Grippers leave the works without inductive sensors, and something must close each sensor's hole until a user fits one. We need 1,200 a year.

The hole sits in a plastic holder and opens downward. From its mouth:
- bore 4.05 to 4.1 mm, 6.5 deep, ending on a ledge with a 3 mm hole through it;
- an O-ring, 4 x 1 mm, in a groove 5.65 mm across, centred at 5.25;
- a slit collar near the mouth, which a side screw closes gently.

Coolant and dust lie outside, a greased chamber at 0.5 bar inside. Nothing may stand out of the mouth. The user has no special tool to get the piece out.

It takes the sensor's place, so it has the sensor's form: a 4 mm pin, 6.5 mm long, flush with the mouth when it meets the ledge. Acetal, turned from rod, resists coolant and needs no mould.

The O-ring has 0.83 mm of room for its 1 mm cord, so it is squeezed by 17% and seals on the plain pin. The leading end is chamfered to 3.4 mm, smaller than the ring's opening in its groove, so it doesn't cut the rubber.

A flush pin offers no grip. An M2 thread, 4 mm deep, in the outer end lets any M2 screw draw it out. The tap drill stops about 1 mm short of the far end, so the plug stays tight.

The model, in FreeCAD:

```python
"""Sensor plug."""

import math

import FreeCAD as App
import Part
from FreeCAD import Vector

G_EIGHTH = 9.73  # ISO 228 G1/8
THREADS = {2: (0.4, 1.6), 3: (0.5, 2.5), 4: (0.7, 3.3), 5: (0.8, 4.2), 6: (1, 5), G_EIGHTH: (0.907, 8.8)}
DRILL_POINT = 118
LEAD_IN = 0.3
SENSOR_D = 4
SENSOR_DEPTH = 6.5
PLUG_THREAD = (2, 4, 5)  # for a screw to draw the plug out by


def bore(d, depth):
    """A flat-bottomed hole that rises from z = 0."""
    return Part.makeCylinder(d / 2, depth)


def drill(d, depth):
    point = d / 2 / math.tan(math.radians(DRILL_POINT / 2))
    tip = Part.makeCone(d / 2, 0, point, Vector(0, 0, depth))
    return Part.makeCylinder(d / 2, depth).fuse(tip)


def tap(size, thread_depth, drill_depth):
    return drill(THREADS[size][1], drill_depth).fuse(bore(size, thread_depth))


shoulder = SENSOR_DEPTH - 2 * LEAD_IN
plug = Part.makeCylinder(SENSOR_D / 2, shoulder)
plug = plug.fuse(Part.makeCone(SENSOR_D / 2, SENSOR_D / 2 - LEAD_IN, 2 * LEAD_IN, Vector(0, 0, shoulder)))
plug = plug.cut(tap(*PLUG_THREAD))

result = plug.removeSplitter()
Part.show(result)
```
